- Body of a vertical axis on a filling machine's head.
- Datum: centre of its back face; x up, y left, z forward.
- Behind: a carriage with M4 threads at x 47.5 and −43.5, y −30 and 35, and 4 mm dowels at those heights, y 0.
- Slide: 142 mm long, 78 mm wide; travel 100 mm, plus 2 mm and a 15 mm buffer at each end.
- Rail: 15 mm wide, 220 long, M3 at 40 pitch, centre (−15, 19.5), base at z 6.
- Motor on the back at (102, −14.5): pilot 38.1, holes on a 47.14 square, M4 screws reaching 7 mm past its flange.
- Belt tensioner at (−108, −14.5), sliding 3 mm down and 11 mm up; its screw pushes against a 4 mm pin pressed into the floor at (−79, −22.5).
- Hood behind: its post screws into an M3 thread at (69, 34).
- Home sensor's cable: 10 mm hole for a grommet at (130.5, 24).
- The slide's arms cross the side walls between z 54 and 59.
- End plates take M3 screws at y ±43.5, z 6 and 46.5.
- Hanging load: 60 N, 98 mm in front.
- 300 a year.

The axis needs a straight, open-fronted channel with fixings at both ends. An extruded 6063 section gives walls, pads and screw ports in one piece, and only seats and holes are machined.

Length follows from the slide: 142 + 100 + 2 × (2 + 15) = 276 mm. At 96 mm wide, the ports clear the slide by about 1 mm. The side walls end at z 53, 1 mm behind the crossing arms.

The floor is 4 mm, enough for the hood post's M3 but too thin for the rail's and motor's threads, so two pads thicken it to 7 mm. One carries the rail, in a seat milled down to z 6. The motor's four M4 threads fall on both pads, so the motor bolts on without a plate of its own.

Rail seat, dowel holes and pilot bore are cut in one set-up, which keeps belt and rail parallel. Three slots let the tensioner slide.

The hanging load pulls the upper pair of carriage screws with 60 × 98/91 = 65 N, little for M4.

The part in build123d (millimetres):

```python
"""Z housing."""

import math
from dataclasses import dataclass, replace
from build123d import *

THIN = 1.21
PLATE = 6.35
LEAD_IN = 0.4  # chamfer at the mouth of a bore that fits
CAP, PAN, BUTTON, SUNK = "ISO4762", "ISO7045", "ISO7380", "ISO10642"
DRAIN_D = 13.16
PITCH = {3: 0.5, 4: 0.7, 5: 0.8, 6: 1, DRAIN_D: 1.337}
CLEARANCE = {3: 3.4, 4: 4.5, 5: 5.5, 6: 6.6}
COUNTERBORE = {3: 6.2, 4: 7.6, 5: 9.5}
HEADS = {(CAP, 3): (5.5, 3, 2.5), (CAP, 4): (7, 4, 3), (CAP, 5): (8.5, 5, 4), (CAP, 6): (10, 6, 5),  # across, high, key
         (PAN, 3): (5.6, 2.4, 3), (PAN, 4): (8, 3.1, 4.4), (BUTTON, 3): (5.7, 1.65, 2), (BUTTON, 4): (7.6, 2.2, 2.5),
         (SUNK, 3): (6.72, 1.86, 2), (SUNK, 4): (8.96, 2.48, 2.5), (SUNK, 5): (11.2, 3.1, 3)}
DOWEL_D = 4
DOWEL_TIGHT = 3.97
DOWEL_SLIP = 4.03
PORT_WALL = 2.3  # round a screw port
DECK_TOP = 128
GROOVE_W = 2.5
GROOVE_D = 1.2
SENSOR_GROMMET = (10, 7)
BEAM_Z = 430
BEAM_WEB_Y = 349.5
TRAVEL = 200
OVERRUN = 2
FLOOR = 4
SEAT = 6
PAD = 7
RAILS = {12: dict(high=8, pitch=25, top=13, gap=3, wide=27, long=34.7, steel=21.7, holes=(15, 20), deep=3.5, kN=2.84, grams=(0.65, 34)),  # miniature profile rails
         15: dict(high=10, pitch=40, top=16, gap=4, wide=32, long=42.1, steel=26.7, holes=(20, 25), deep=4, kN=4.61, grams=(1.06, 59))}
RAIL_SINK, SEAT_PLAY, SEAT_RUN_OUT = 4.5, 1, 4.5
MOTOR_HOLES = 47.14
MOTOR_PILOT = 38.1
MOTOR_FLANGE = 5
PILOT_BORE = MOTOR_PILOT + 0.1
MOUNT_HOLES = (59, 26)
PULLEY_HOLE = 26
BELT_PITCH = 3
TEETH = 20
BELT_W = 15
Z_BELT_W = 10
PITCH_R = TEETH * BELT_PITCH / (2 * math.pi)
HUB, Z_HUB = (-2.3, 1.4), (2.1, 4.9)  # a pulley's end and its set screws
SPACER_D = 10.5
TENSIONER_X = (-9, 16)
TENSIONER_SCREW = (9, 15.5)
TAKE_UP, LET_IN = 3, 11  # the tensioner's travel out and in; right in, the belt has the 21.2 to spare that pass both flanges
TENSION_Y = -8
TENSION_TIP = TENSIONER_X[1] + LET_IN
BUFFER_L = 15
SENSOR_HOLE_Y = 12.5
Y_MID = 254
SADDLE_L = 124
Y_STOP_X = (TRAVEL + SADDLE_L) / 2 + OVERRUN + BUFFER_L
HEAD_X = -79
CARRIAGE_L = 83
RIB = (41, 50)
RIB_SCREW_X = (30, -35)
X_STOP_X = (TRAVEL + CARRIAGE_L) / 2 + OVERRUN + BUFFER_L
HEAD_BACK, HEAD_Z, HEAD_L, HEAD_HALF, HEAD_D, HEAD_END = 303, 428, 276, 48, 53, 8
HEAD_GROOVES, HEAD_PORTS = (10, 21, 33), [(43.5, 6), (43.5, 46.5)]
HOOD_LOW = 485 - HEAD_Z
HOOD_POST = (HOOD_LOW + 12, 34)
Z_RAIL_Y, Z_RAIL_X, Z_RAIL_L, Z_BELT_Y, Z_MOTOR_X, Z_IDLER_X = 19.5, -15, 220, -14.5, 102, -108
Z_PADS = ((5, 31), (-44, -34))  # for the rail and the motor's screws
SLIDE_AT = 9  # above the middle of its travel; on the lower buffer, which gives 1.1 at full speed, the tool plate is 5 over the vials
Z_BLOCK_X = (-48, 19.5)
Z_SENSOR_Y = 24
UP = (0, 0, 1)
DOWN = (0, 0, -1)
RIGHT = (1, 0, 0)
REAR = (0, 1, 0)
FRONT = (0, -1, 0)
BOTH = (1, -1)
HALF_TURN = Rot(0, 0, 180)


def spot(x, y, z, way=UP, along=None):
    """A place whose z points the given way."""
    return Plane((x, y, z), x_dir=along, z_dir=way).location


def corners(dx, dy, z, way=UP):
    return [spot(i * dx / 2, j * dy / 2, z, way) for i in BOTH for j in BOTH]


Y_AT = spot(0, Y_MID, DECK_TOP, UP, REAR)
X_AT = spot(0, BEAM_WEB_Y, BEAM_Z, FRONT, RIGHT)
Z_AT = spot(HEAD_X, HEAD_BACK, HEAD_Z, FRONT, UP)


@dataclass(frozen=True)
class Drive:
    """One belt axis. Rails (x, y, length), motor, idler and carriage are placed along the bed."""
    name: str
    number: int
    fixed: str
    moving: str
    bed: Location
    size: int
    rails: list
    blocks: tuple
    motor_x: float
    idler_x: float
    carriage_x: float
    belt_y: float = 0
    belt_w: float = BELT_W
    hub: tuple = HUB
    mount: float = PLATE  # between bed and motor

    @property
    def motor(self):
        return self.bed * Pos(self.motor_x, self.belt_y, 0)

    @property
    def idler(self):
        return self.bed * Pos(self.idler_x, self.belt_y, 0)

    @property
    def carriage(self):
        return self.bed * Pos(self.carriage_x, 0, 0)

    @property
    def anchor(self):
        return self.carriage * Pos(0, self.belt_y, 0)

    @property
    def flange(self):
        """The motor's flange; its plug points to -y."""
        return self.motor * Pos(0, 0, -self.mount) * Rot(0, 0, 180 if self.belt_y else -90)

    @property
    def first_tooth(self):
        """How far the first belt tooth lies past the drive pulley."""
        return (self.motor_x - self.carriage_x - BELT_PITCH / 2) % BELT_PITCH

    @property
    def mesh(self):
        return Rot(0, 0, math.degrees(self.first_tooth / PITCH_R))

    @property
    def shaft(self):
        return self.motor * self.mesh * Pos(0, 0, -self.mount)

    @property
    def tension_pin(self):
        """Flush with the inside of the bed, pointing out of its back."""
        return self.idler * spot(TENSION_TIP + DOWEL_D / 2, TENSION_Y, FLOOR, DOWN)

    @property
    def belt_length(self):
        return 2 * (self.motor_x - self.idler_x) + TEETH * BELT_PITCH

    def shared(self, piece):
        """This axis's copy of a piece that all three have."""
        return f"{piece}-{self.number}"

    def sized(self, piece):
        """The same of a piece that Z has in a smaller size."""
        return f"Z {piece.lower()}-1" if self.name == "Z" else self.shared(piece)

    @property
    def rail_places(self):
        return [self.bed * Pos(x, y, SEAT) for x, y, _ in self.rails]

    @property
    def block_places(self):
        return [self.carriage * Pos(x, y, SEAT) for _, y, _ in self.rails for x in self.blocks]


Z = Drive("Z", 3, "head", "slide", Z_AT, 15, [(Z_RAIL_X, Z_RAIL_Y, Z_RAIL_L)], Z_BLOCK_X[::-1], Z_MOTOR_X, Z_IDLER_X, SLIDE_AT, Z_BELT_Y, Z_BELT_W, Z_HUB, mount=0)
Y_STOP_AT = [Y_AT * turn * Pos(-Y_STOP_X, 0, 0) for turn in (Pos(), HALF_TURN)]  # the home end first
X_STOP_AT = [X_AT * turn * Pos(-X_STOP_X, 0, 0) for turn in (Pos(), HALF_TURN)]
TOP_PLATE_AT, BOTTOM_CAP_AT = Z_AT * spot(HEAD_L / 2, 0, 0, RIGHT, REAR), Z_AT * spot(-HEAD_L / 2 - HEAD_END, 0, 0, RIGHT, REAR)
GUIDE_AT = TOP_PLATE_AT * Pos(0, 0, HEAD_END)
SENSOR_HOLE_AT = [stop[0] * Pos(SENSOR_GROMMET[1] / 2, SENSOR_HOLE_Y, FLOOR) for stop in (Y_STOP_AT, X_STOP_AT)] + [Z_AT * Pos(HEAD_L / 2 - 7.5, Z_SENSOR_Y, PAD)]
HEAD_DOWELS = [spot(HEAD_X, HEAD_BACK, BEAM_Z + s * sum(RIB) / 2, FRONT) for s in BOTH]


@dataclass(frozen=True)
class Screws:
    """Like screws. A place lies under a head (on top of a countersunk one) and points out of it; grip is what the screw passes before its thread."""
    kind: str
    d: int
    length: float
    grip: float
    places: list

    def at(self, *frames):
        return replace(self, places=[frame * place for frame in frames for place in self.places])

    def within(self, frame):
        """The same screws in the frame of a piece."""
        return self.at(frame.inverse())

    def half(self, k):
        """The first or the second half of them."""
        count = len(self.places) // 2
        return replace(self, places=self.places[k * count:(k + 1) * count])


def rail_holes(size, length):
    pitch = RAILS[size]["pitch"]
    return list(GridLocations(pitch, 0, int((length - 10) // pitch) + 1, 1).local_locations)


def rail_screws(drive):
    under = RAILS[drive.size]["high"] - RAIL_SINK
    return Screws(CAP, 3, under + 4.5, under, [hole * Pos(0, 0, under) for hole in rail_holes(drive.size, drive.rails[0][2])]).at(*drive.rail_places)


Z_MOTOR_SCREWS = Screws(CAP, 4, 12, MOTOR_FLANGE, corners(MOTOR_HOLES, MOTOR_HOLES, -MOTOR_FLANGE, DOWN))
MOUNT_SCREWS = Screws(SUNK, 4, 10, FLOOR, corners(*MOUNT_HOLES, FLOOR))
HEAD_SCREWS = Screws(CAP, 4, 12, FLOOR, [spot(HEAD_X + x, HEAD_BACK - FLOOR, BEAM_Z + s * sum(RIB) / 2, FRONT) for x in RIB_SCREW_X for s in BOTH])
BOTTOM_SCREWS = Screws(SUNK, 3, 16, HEAD_END, [spot(s * x, y, 0, DOWN) for x, y in HEAD_PORTS for s in BOTH]).at(BOTTOM_CAP_AT)
TOP_SCREWS = Screws(SUNK, 3, 16, HEAD_END, [spot(s * HEAD_PORTS[0][0], HEAD_PORTS[0][1], HEAD_END) for s in BOTH]).at(TOP_PLATE_AT)
GUIDE_FRONT_SCREWS = Screws(PAN, 3, 16, HEAD_END + THIN, [spot(s * HEAD_PORTS[1][0], HEAD_PORTS[1][1], THIN) for s in BOTH]).at(GUIDE_AT)


def strip(x, y, mode=Mode.ADD):
    """A rectangle between two values on each axis; one number is a width about the middle."""
    spans = [v if isinstance(v, tuple) else (-v / 2, v / 2) for v in (x, y)]
    with Locations(tuple((a + b) / 2 for a, b in spans)):
        Rectangle(*(abs(b - a) for a, b in spans), mode=mode)


def rod(d, z0, z1, mode=Mode.ADD):
    with Locations((0, 0, (z0 + z1) / 2)):
        Cylinder(d / 2, abs(z1 - z0), mode=mode)


def bore(places, d, z0, z1):
    with Locations(*places):
        rod(d, z0, z1, Mode.SUBTRACT)


def funnel(places, wide, narrow, z, deep):
    """A countersink, a lead-in or a drill's point, from z down."""
    with Locations(*places), Locations((0, 0, z - deep / 2)):
        Cone(narrow / 2, wide / 2, deep, mode=Mode.SUBTRACT)


def lead_in(places, d, z=0):
    funnel(places, d + 2 * LEAD_IN, d, z, LEAD_IN)


def blind(places, d, z0, z1):
    bore(places, d, z0, z1)
    funnel(places, d, 0, z1, 0.3 * d)


def clear(screws, sink=0):
    """Clearance holes, countersunk for such heads, or counterbored up through sink."""
    bore(screws.places, CLEARANCE[screws.d], 0, -screws.grip)
    if screws.kind == SUNK:
        head = HEADS[SUNK, screws.d][0]
        funnel(screws.places, head, CLEARANCE[screws.d], 0, (head - CLEARANCE[screws.d]) / 2)
    if sink:
        bore(screws.places, COUNTERBORE[screws.d], 0, sink)


def tap(screws, through=0):
    """Threads through a wall of that thickness; or blind, 2 pitches past the tip and drilled 3 more."""
    pitch = PITCH[screws.d]
    end = -screws.grip - through if through else -screws.length - 2 * pitch
    bore(screws.places, screws.d, -screws.grip, end)
    if not through:
        blind(screws.places, screws.d - pitch, end, end - 3 * pitch)


def tap_ports(screws):
    tap(screws, screws.length - screws.grip + 3 * PITCH[screws.d])


def dowel_holes(places, frame, d, through):
    places = [frame.inverse() * place * Rot(180, 0, 0) for place in places]
    bore(places, d, 0, -through)
    lead_in(places, d)


def port(x, y, d, opening):
    """An extruded screw port at the tap's core size, open toward that angle."""
    core = d - PITCH[d]
    with Locations(Location((x, y), opening)):
        Circle(core / 2 + PORT_WALL)
        Circle(core / 2, mode=Mode.SUBTRACT)
        reach = core / 2 + PORT_WALL
        Polygon((0, 0), (reach, -0.58 * reach), (reach, 0.58 * reach), align=None, mode=Mode.SUBTRACT)


def drive_cuts(drive):
    """In a bed: rail seats, the holes for the motor or its mount, and the tensioner's slots and pin. The first rail lies against its seat's side."""
    with BuildSketch() as seats:
        for k, (x, y, length) in enumerate(drive.rails):
            with Locations((x, y + (0 if k else SEAT_PLAY / 2))):
                RectangleRounded(length + 2 * SEAT_RUN_OUT, drive.size + SEAT_PLAY, SEAT_RUN_OUT)
    extrude(Pos(0, 0, SEAT) * seats.sketch, PAD - SEAT, mode=Mode.SUBTRACT)
    tap(rail_screws(drive).within(drive.bed), SEAT)
    motor = Pos(drive.motor_x, drive.belt_y, 0)
    if drive.mount:
        bore([motor], PULLEY_HOLE, 0, FLOOR)
        clear(MOUNT_SCREWS.at(motor))
    else:
        bore([motor], PILOT_BORE, 0, FLOOR)  # NEMA 23 pilot
        lead_in([motor * spot(0, 0, 0, DOWN)], PILOT_BORE)
        tap(Z_MOTOR_SCREWS.at(motor), PAD)
    dowel_holes([drive.tension_pin], drive.bed, DOWEL_TIGHT, FLOOR)
    with BuildSketch() as slots:
        with Locations((drive.idler_x + (LET_IN - TAKE_UP) / 2, drive.belt_y)):
            SlotCenterToCenter(LET_IN + TAKE_UP, SPACER_D + 0.5)
            with Locations(*[(TENSIONER_SCREW[0], s * TENSIONER_SCREW[1]) for s in BOTH]):
                SlotCenterToCenter(LET_IN + TAKE_UP, CLEARANCE[4])
    extrude(slots.sketch, FLOOR, mode=Mode.SUBTRACT)


with BuildPart() as housing:
    with BuildSketch(Plane.YZ) as section:
        strip(2 * HEAD_HALF, (0, HEAD_D))
        fillet(section.vertices(), 2)
        strip(2 * (HEAD_HALF - FLOOR), (FLOOR, HEAD_D), Mode.SUBTRACT)
        for pad in Z_PADS:
            strip(pad, (FLOOR, PAD))
        for s in BOTH:
            for y, z in HEAD_PORTS:
                port(s * y, z, 3, 90 + s * (90 if z > HEAD_D / 2 else 35))
            with Locations(*[(s * HEAD_HALF, z) for z in HEAD_GROOVES]):
                strip(2 * GROOVE_D, GROOVE_W, Mode.SUBTRACT)
    extrude(amount=HEAD_L / 2, both=True)
    drive_cuts(Z)
    clear(HEAD_SCREWS.within(Z_AT))
    dowel_holes(HEAD_DOWELS, Z_AT, DOWEL_SLIP, FLOOR)
    bore([Z_AT.inverse() * SENSOR_HOLE_AT[2]], SENSOR_GROMMET[0], 0, -PAD)
    bore([(*HOOD_POST, 0)], 3, 0, FLOOR)
    for screws in (BOTTOM_SCREWS, TOP_SCREWS, GUIDE_FRONT_SCREWS):
        tap_ports(screws.within(Z_AT))

result = housing.part
```
